Cold refrigerant pipes lie behind the right end of a fan coil's front panel, and moisture from the room can settle on the steel there. An outer covering is needed. Datum: the case's lower left front corner, x right, z up.

- The case's right face is at x = 1,140. It carries its own covering, 1 mm thick, whose front edge must be hidden.
- At this end the panel's lower edge is at z = 222.
- Another covering starts at z = 452 and runs upward.
- A screw head, 8 mm across, stands at x 1,133, z 378 and must stay reachable.
- No load beyond handling; no tools to fit it.
- 4,000 a year.

Self-adhesive felt, 1 mm thick, needs no tools. It is porous, so it does not keep damp air out; it soaks up light dew and lets it dry before it runs down the panel. Dew that keeps forming would soak it through and drip. A steel-rule die cuts it flat.

The height is set by what lies above and below: z = 222 to 452, or 230 mm, so it meets the next covering edge to edge. On the right it runs to x = 1,141, 1 mm past the case, to hide the edge of the side covering. It is 76 mm wide.

A 10 mm hole leaves 1 mm round the screw head, so the panel comes off without peeling the felt. Between that hole and the right edge 3 mm of felt remains, narrow but still a clean cut for the die.

CAD program (FreeCAD, mm):

```python
"""Right felt."""

import FreeCAD as App
import Part
from FreeCAD import Vector

W = 1140
POST_H = 222
FELT = 1
BAND_Z = 452
FELT_X = 1065

EDGE_SCREW = (W - 7, 378)

x0 = FELT_X
x1 = W + FELT
z0 = POST_H

felt = Part.makeBox(x1 - x0, FELT, BAND_Z - z0, Vector(x0, -FELT, z0))
hole = Part.makeCylinder(
    10 / 2, FELT + 2, Vector(EDGE_SCREW[0], -FELT - 1, EDGE_SCREW[1]), Vector(0, 1, 0)
)

result = felt.cut(hole)
Part.show(result)
```
